Each hip joint of a walking exoskeleton runs between two side plates. This is the outer one. The origin is the hip axis; y is rearward, z up.

A ball bearing of 32 mm outside diameter and 9 mm width sits at the origin. Its cap has M3 screws at z ±21. The drive's pivot runs in a needle bearing, 14 mm outside and 10 mm wide, at (134, −75). At peak torque this plate takes 1.6 kN there and about as much at the hip bearing.

Three posts join it to the inner plate, with M6 screws at (44, 6), (160, 24) and (150, −118). The drive cover is held by M4 screws at (105, 8) and (112, −104). The cover leaves room up to z 38, down to z −140 behind the joint, and back to y 280. 80 a year, for left and right legs.

Both bearings need close bores at a fixed distance, because that distance sets the drive's lever. I therefore mill the plate from 10 mm 6061-T6 and bore both seats in one clamping. They are 31.98 and 13.98 mm, so the bearings press in, and 0.5 mm chamfers lead them in.

The 10 mm thickness houses the full width of either bearing, and the chamfers leave 9 mm of it as seat. Pressure in the needle seat is 1,600 / (14 × 9) = 13 MPa, low for this alloy.

The outline follows the holes: about 10 mm of metal round the hip bearing, then a widening plate to the pivot and posts. A window takes out the middle. It leaves a strut at least 19 mm wide along the lower front edge, between hip and pivot.

All holes go straight through a flat plate, so one part serves both legs.

CAD program (FreeCAD, mm):

```python
"""Outer hip cheek."""

import math

import FreeCAD as App
import Part
from FreeCAD import Vector

HIP_TRUNNION = (134, -75)
CHEEK_T = 10
HIP_POSTS = [(44, 6), (160, 24), (150, -118)]
HIP_SHELL_SCREWS = [(105, 8), (112, -104)]
CAP_SCREWS = [(0, 21), (0, -21)]
JOINT_SEAT = 31.98
NEEDLE_SEAT = 13.98
X = Vector(1, 0, 0)


def both(half):
    return -half, half


def outline(corners, level):
    """A face at x = level through corners (y, z, radius)."""
    points, stations = [Vector(level, c[0], c[1]) for c in corners], []
    for k, (corner, here) in enumerate(zip(corners, points)):
        back = (points[k - 1] - here).normalize()
        on = (points[(k + 1) % len(points)] - here).normalize()
        half = math.acos(back.dot(on)) / 2
        run, rise = corner[2] / math.tan(half), corner[2] / math.sin(half) - corner[2]
        stations.append((here + back * run, here + (back + on).normalize() * rise, here + on * run))
    edges = []
    for (first, middle, last), following in zip(stations, stations[1:] + stations[:1]):
        edges.append(Part.Arc(first, middle, last).toShape())
        if (following[0] - last).Length > 1e-5:
            edges.append(Part.LineSegment(last, following[0]).toShape())
    return Part.Face(Part.Wire(edges))


def plate(corners, span):
    """An outline in y and z, extruded along x over the span."""
    return outline(corners, span[0]).extrude(X * (span[1] - span[0]))


def holes(shape, diameter, span, spots=((0, 0),)):
    drills = [Part.makeCylinder(diameter / 2, span[1] - span[0], Vector(span[0], y, z), X) for y, z in spots]
    return shape.cut(drills)


def lead_in(shape, diameter, levels, size=0.5):
    """Chamfers the mouths of the bores of this diameter."""
    mouths = [
        e for e in shape.Edges
        if isinstance(e.Curve, Part.Circle) and e.isClosed() and abs(2 * e.Curve.Radius - diameter) < 1e-4
    ]
    mouths = [e for e in mouths if any(abs(e.Curve.Center.x - level) < 1e-4 for level in levels)]
    return shape.makeChamfer(size, mouths)


CHEEK = both(CHEEK_T / 2)


def joint_seat(shape):
    """The seat of a joint's ball bearing, and the screws of its cap."""
    shape = holes(shape, JOINT_SEAT, CHEEK)
    shape = lead_in(shape, JOINT_SEAT, CHEEK)
    return holes(shape, 3, CHEEK, CAP_SCREWS)


def hip_cheek(rear):
    piece = plate([(-27, 27, 26), (-27, -24, 26), (40, -40, 30), (104, -114, 12), *rear], CHEEK)
    piece = piece.cut(plate([(50, -8, 7), (148, -8, 8), (148, -50, 8), (112, -56, 12), (100, -80, 7)], CHEEK))
    piece = joint_seat(piece)
    piece = holes(piece, NEEDLE_SEAT, CHEEK, [HIP_TRUNNION])
    piece = lead_in(piece, NEEDLE_SEAT, CHEEK)
    piece = holes(piece, 6.6, CHEEK, HIP_POSTS)
    return holes(piece, 4, CHEEK, HIP_SHELL_SCREWS)


def make_outer_hip_cheek():
    return hip_cheek([(162, -134, 10), (172, 36, 11)])


result = make_outer_hip_cheek()
Part.show(result)
```
